A small slip clutch protects a robot's elbow gears. A steel lever, 2 mm thick, is squeezed between two of these parts and must slip at 2.5 N m.
- Both sit on a bronze journal of 22.94 mm, 3.5 mm long, with a 0.2 mm chamfer at its end. The inner one lies against a bronze flange 30 mm across; the outer one under a steel plate 30 mm across.
- The plate must press on the pack and never touch the journal's end.
- A disc spring gives 317 N.
- Runs dry; slips rarely and briefly, but must not stick after months at rest.
- 200 a year.

With two faces, the friction needed is 2.5 N m / (2 × 317 N × 13.3 mm) = 0.3. Dry phenolic laminate on metal lies near that, and does not gall or rust fast to the steel. It is cut by laser from sheet and kept free of oil.

The outside is 30 mm, as large as the flange, for the largest friction radius. The bore is 23.2 mm, 0.26 over the journal. That gives 284 mm² and a pressure of 1.1 MPa.

The journal settles the thickness. With 1 mm washers the pack is 1 + 2 + 1 = 4 mm high, so the plate stands 0.5 mm off the journal's end and all the spring's force goes through the faces. Below 0.75 mm the plate would land on the journal; above 1.3 mm the outer washer would lose its guide. The real friction must be found on the bench and the spring set to suit.

The part in build123d (millimetres):

```python
"""Friction washer."""

from functools import cache
from build123d import *

CLUTCH_D = 30
CLUTCH_JOURNAL = 23
FRICTION_WASHER = (CLUTCH_JOURNAL + 0.2, CLUTCH_D, 1)


def pegs(places, d, height, mode=Mode.ADD):
    """Round bosses from each place along its +z."""
    with Locations(*places):
        Cylinder(d / 2, height, align=(Align.CENTER, Align.CENTER, Align.MIN), mode=mode)


@cache
def make_friction_washer():
    with BuildPart() as p:
        add(make_ring(*FRICTION_WASHER))
    return p.part


@cache
def make_ring(bore, outside, width):
    """A washer, sleeve, spacer or bearing ring, standing on z = 0."""
    with BuildPart() as p:
        pegs([Pos()], outside, width)
        pegs([Pos()], bore, width, Mode.SUBTRACT)
    return p.part


result = make_friction_washer()
```
